A loader drops hot-stamped steel pressings, 1.4 mm thick and 3.3 kg, onto pairs of these pins before laser trimming, and may push sideways with 100 N. Each pin stands in a reamed 12 mm hole through a 20 mm thick steel bar and holds the pressing's underside 122 mm above that bar, entering a 12.1 mm hole or a 12.1 mm wide slot. Sparks and hard sheet edges wear it for two shifts a day, and 80 are needed a year.

Sideways stiffness sets the body. At 22 mm diameter, 100 N at 122 mm bends it FL³/3EI = 0.025 mm; a 12 mm body would give 0.28 mm, more than the play in the hole. The step down to the tip also makes the shoulder on which the sheet rests.

The tip is 11.9 mm, so the pressing drops on with 0.2 mm of play. It stays straight for 4 mm, well over the sheet's 1.4, then tapers over 8 mm to a 4 mm end that finds the hole.

The shank measures 12.03 mm and is pressed into the bar. It is 18 mm long, so it stays inside the 20 mm bar, and a small taper starts it straight. I turn the pin from 42CrMo4 bar, harden the tip against the sheet's edges, and grind the two fitting diameters.

CAD program (FreeCAD, mm):

```python
"""Locating pin."""

import FreeCAD as App
import Part
from FreeCAD import Vector

PIN_L = 122

PIN_SHANK_D, PIN_TIP_D = 12.03, 11.9
PIN_PROFILE = [(5.5, -18), (PIN_SHANK_D / 2, -17), (PIN_SHANK_D / 2, 0), (11, 0), (11, PIN_L), (PIN_TIP_D / 2, PIN_L), (PIN_TIP_D / 2, PIN_L + 4), (2, PIN_L + 12)]


def turned(outside):
    inside = [(0, outside[0][1]), (0, outside[-1][1])]
    points = [Vector(r, 0, z) for r, z in [*outside, *inside[::-1]]]
    profile = Part.Face(Part.makePolygon(points + points[:1]))
    return profile.revolve(Vector(0, 0, 0), Vector(0, 0, 1), 360)


pin = turned(PIN_PROFILE)

result = pin
Part.show(result)
```
